- Supports the lower end of an upright friction-wheel spindle, whose upper end hangs in a gearbox.
- Datum: spindle axis and the deck below; x points away from the driven rim.
- Spindle: 8 mm journal, 5.5 mm long, going down from a shoulder 12.5 mm above the deck.
- Bearing: 8 × 16 × 5 mm, against that shoulder; its inner ring is 10.6 mm across and must turn free.
- Two pillars, 20 mm thick, M6, at (10, ±36), ending 12.5 mm above the deck.
- Screw heads: 3.3 mm high. The whole assembly travels over the deck and must not touch it.
- Load: about 110 N sideways at the bearing.
- Dew. One a year.

Only 12.5 mm lie between pillars and deck. A 6 mm plate with 3.3 mm screw heads leaves 3.2 mm of air.

The plate is laser-cut from 6061-T6, and the bearing's seat is then milled, since a laser edge is no fit for a bearing. The seat is 15.99 mm wide, a light press, and 5 mm deep. The 1 mm floor left under it holds the outer ring. Its 13.5 mm hole keeps clear of the inner ring and makes room for the spindle's tip.

The outline is 32 × 92 mm, with ends that follow the 20 mm pillars. On the rim's side the edge lies 12 mm from the axis, which leaves 4 mm of metal round the seat.

Holes of 6.6 mm give the M6 screws 0.6 mm of play. The bearing can thus settle on the spindle's line before they are tightened.

The model, in OpenSCAD:

```openscad
// Wheel stay. Its underside is at z = 0, which lies 6.5 mm above the deck; the spindle's axis is z.

$fn = 96;

SIDES = [-1, 1];
CLEAR_M6 = 6.6;
SMALL_SEAT_GRIP = 0.01;
HOLD_D = 16;  // 688 bearing
HOLD_W = 5;
PILLAR_D = 20;

// it carries the wheel's lower end in a 688 bearing
STAY_PILLARS = [for (s = SIDES) [10, s * 36]];
STAY_T = 6;
STAY_INSIDE = -12;
STAY_LIP_D = 13.5;

eps = 0.01;

module rounded(width, height, radius) {
    offset(r = radius)
        square([width - 2 * radius, height - 2 * radius], center = true);
}

// Through holes along z.
module holes(points, d, depth) {
    for (p = points)
        translate([p[0], p[1], -eps])
            cylinder(d = d, h = depth + 2 * eps);
}

x = STAY_PILLARS[1][0] + PILLAR_D / 2;
y = STAY_PILLARS[1][1] + PILLAR_D / 2;

difference() {
    translate([(x + STAY_INSIDE) / 2, 0, 0])
        linear_extrude(STAY_T)
            rounded(x - STAY_INSIDE, 2 * y, PILLAR_D / 2);

    holes(STAY_PILLARS, CLEAR_M6, STAY_T);

    // bearing seat, with a lip below it
    holes([[0, 0]], STAY_LIP_D, STAY_T);
    translate([0, 0, STAY_T - HOLD_W])
        cylinder(d = HOLD_D - SMALL_SEAT_GRIP, h = HOLD_W + eps);
}
```
